Inside each of a wafer box's four gas ports, a rubber umbrella valve needs a firm seat, on its upper side in two ports and on its lower side in the other two. The valve's sealing rim is 12.6 to 13.2 mm across, and its 2.8 mm stem has 1.5 mm between skirt and bulb; up to 50 l/min of nitrogen must pass. The seat's carrier stands in a rubber cup with a 17.7 mm bore that widens to 19.7 mm in the lowest 3.5 mm, and fills the 14.5 mm between the cup's floor and a filter disc, while a sealing bead squeezes the cup from outside about 8 mm above that floor; 120,000 a year.

The valve has to work either way up, so the seat is a 1.5 mm disc across the middle of a sleeve, with 6.5 mm free above and below. One PC moulding then serves inlets and outlets, formed by two core pins that meet at the disc.

- **Gas holes:** five of 2.8 mm, together 31 mm². They end 5.3 mm from the axis, which leaves 1 mm of flat land inside the valve's rim.
- **Stem hole:** 2.4 mm, so the 2.8 mm stem is squeezed tight.
- **Sleeve:** 18 mm across, a press fit in the cup. Its wall is 1.8 mm, and the disc lies level with the bead, so the rubber is squeezed against something stiff.
- **Step:** the lowest 2.5 mm is slimmer, 16.8 mm across. Parting line and gate lie at that step, where the cup is wider, so no flash or gate mark touches the rubber.

The part in CadQuery (millimetres):

```python
"""Valve cage."""

from math import radians, tan
import cadquery as cq

DRAFT = 0.6
SLOPE = tan(radians(DRAFT))
CHAMBER_D = 18
CAGE_H = 14.5
CAGE_STEP = 2.5
SEAT_Z = 8
SEAT_T = 1.5
STEM_D = 2.4


def make_valve_cage():
    """A sleeve with the valve's seat across its middle. The valve sits on top in an inlet, and underneath in an outlet."""
    r, bore, under = CHAMBER_D / 2, CHAMBER_D / 2 - 1.8, SEAT_Z - SEAT_T
    cage = (
        cq.Workplane("XZ")
        .polyline([(bore, 0), (r - 0.6, 0), (r - 0.55, CAGE_STEP), (r, CAGE_STEP), (r - 0.13, CAGE_H), (bore + 0.07, CAGE_H), (bore, SEAT_Z),
                   (STEM_D / 2, SEAT_Z), (STEM_D / 2, under), (bore - 0.07, under)])
        .close()
        .revolve(360, (0, 0, 0), (0, 1, 0))
    )
    ports = (
        cq.Workplane("XY", origin=(0, 0, under))
        .polarArray(3.9, 0, 360, 5)
        .circle(2.8 / 2 + SEAT_T * SLOPE)
        .extrude(SEAT_T, taper=DRAFT)
    )
    return cage.cut(ports)


result = make_valve_cage()
```
